- Job: the upright vacuum body of an oil diffusion pump. Vapour condenses on its inside, and water tubes soldered outside cool it.
- Datum: the shell's axis and its foot. Angles run anticlockwise from above.
- Foot: stands on a shoulder, round a register 448.4 across.
- Top: enters a flange seat of 457.4 and stops on a ledge at 1,062. The ledge is 448.8 inside.
- At 180°: a foreline arm, 119 inside, at height 143, and a gauge pad of 64 at 1,005.
- Facing 90°: two parallel feedthroughs of 30, offset 30 to each side of the axis, at 1,006.4.
- At 315°: two pipes of 19 at heights 20 and 62.
- Load: 1 bar from outside, buckling margin 3.
- Heat: about 7 kW/m² into tubes at a pitch of about 50.
- 150 a year.

Heat and outside pressure both fall on this wall. I choose mild steel, 4 thick. Midway between tubes it runs 7,000 × 0.025² / (2 × 50 × 0.004) = 11 K warmer than at them, where stainless would run about 36 K warmer.

As a plain cylinder it collapses near 16 bar, well above the 3 asked. The large arm port still needs a test.

The outside is 456.8, which leaves 0.6 in the flange seat. The bore of 448.8 matches the ledge and leaves 0.4 round the floor's register.

The blank is laser-cut, rolled and seam-welded. The ports are milled after rolling, because holes cut in the flat would be drawn out of shape. Pads, feedthroughs and pipes get 0.2 of play for welding. The arm's hole equals the arm's own bore of 119, so the arm sits on the outside of the wall.

The part in OpenSCAD (millimetres):

```openscad
// Shell.

$fn = 360;

HEIGHT = 1190;
INLET_BORE = 457.2;
SHELL_R = INLET_BORE / 2 - 0.2;
SHELL_T = 4;
SHELL_Z = 108;
SHELL_SUNK = 20;
SHELL_H = HEIGHT - SHELL_SUNK - SHELL_Z;
SKIRT_R = 236;
PLATE_Z = 86;
PLATE_T = 34;
FLOOR_Z = PLATE_Z + PLATE_T;
ARM_Z = 251;
ARM_HOLE = 119;
PAD_D = 64;
PAD_Z = 1113;
JET_T = 2;
JETS = [[187, 448], [157, 640], [121, 830], [47, 1068]];  // radius and height of each chimney's lip
SPACER_H = 10;
JET_GAP = SPACER_H + JET_T;
COUPLING_H = 25;
CAP_Z = JETS[len(JETS) - 1][1] + JET_GAP;
COLD_Z = CAP_Z + JET_T + COUPLING_H;
LOOP_D = 12.7;
LEG_X = 30;
FEED_Z = COLD_Z + (JET_T + LOOP_D + 0.1) / 2;
FEED_D = 30;
SIGHT_ANGLE = 315;
SIGHT_Z = 145;
PIPE_D = 19;
PIPE_T = 1.5;
PIPE_HOLE = 19.2;
PIPE_YS = [FLOOR_Z + PIPE_D / 2 - PIPE_T - SIGHT_Z, 25];  // the lower bore is level with the floor
eps = 0.1;

SHELL_PORTS = [  // diameter, a point of the port's axis, the angle of the way out
    [ARM_HOLE, [0, 0, ARM_Z - SHELL_Z], 180],
    [PAD_D + 0.2, [0, 0, PAD_Z - SHELL_Z], 180],
    for (x = [-LEG_X, LEG_X]) [FEED_D + 0.2, [x, 0, FEED_Z - SHELL_Z], 90],
    for (y = PIPE_YS) [PIPE_HOLE, [0, 0, SIGHT_Z + y - SHELL_Z], SIGHT_ANGLE]
];

module ring(d, bore, length) {
    difference() {
        cylinder(d = d, h = length);
        translate([0, 0, -eps])
            cylinder(d = bore, h = length + 2 * eps);
    }
}

module port(d, at, angle) {
    translate(at)
        rotate([0, 90, angle])
            cylinder(d = d, h = SKIRT_R);
}

difference() {
    ring(2 * SHELL_R, 2 * (SHELL_R - SHELL_T), SHELL_H);
    for (p = SHELL_PORTS)
        port(p[0], p[1], p[2]);
}
```
